- Goes under the head of a screw that is earthed, where the screw passes a part carrying welding potential. The two must not touch.
- The screw is an M5 cap screw with an 8.5 mm head, and comes from below.
- The head lies in a 13 mm well, whose flat end is a 6 mm aluminium web. An insulating sleeve already lines the screw's 8 mm hole through the web, and ends 0.5 mm short of the well.
- Of the screw's 25 mm, 6 go through the web and 16 are needed above it.
- Clamping force about 2 kN; workshop dust.
- Four to a machine, 400 a year.

This is a plain ring, but it takes the screw's full force on a small area: 2000 / 33 = 61 N/mm² under the head. A soft plastic would creep at that pressure and let the screw loosen. Phenolic laminate holds it, and parts off quickly from turned bar.

- **Outside 12 mm:** drops freely into the 13 mm well, yet still rests on 2 mm of web all round the 8 mm hole. It doesn't lengthen the path that dust must bridge: the well's wall is live too, and lies (13 − 8.5) / 2 = 2.25 mm from the head whatever the ring's size. The well opens downward, so little dust settles there.
- **Bore 5.5 mm:** normal clearance for M5, which keeps the ring close to centre.
- **Thickness 3 mm:** what the screw leaves over, 25 − 6 − 16. It is ample for a welding set's voltage. The head lies mostly over the web's hole, so the ring also sees 2000 / (π × 8 × 3) = 27 N/mm² of shear, which the laminate can take.

It has no chamfers or marks, so it can go in either way up.

CAD program (build123d, mm):

```python
"""Post washer."""

from build123d import *

CLEARANCE = {2.5: 2.9, 3: 3.4, 4: 4.5, 5: 5.5, 6: 6.6, 8: 9.0}
POST_WASHER_D = 12
POST_WASHER_T = 3


def half_section(points, plane=Plane.XZ):
    with BuildSketch(plane) as sketch:
        with BuildLine():
            Polyline(*points, close=True)
        make_face()
    return sketch.sketch


def turn(points, mode=Mode.ADD):
    """Revolves (radius, z) points about Z."""
    revolve(half_section(points), Axis.Z, mode=mode)


def ring(bore, d, z0, z1):
    return [(bore / 2, z0), (d / 2, z0), (d / 2, z1), (bore / 2, z1)]


POST_WASHER = (CLEARANCE[5], POST_WASHER_D, 0, POST_WASHER_T)  # bore, outside, from, to

with BuildPart() as part:
    turn(ring(*POST_WASHER))

result = part.part
```
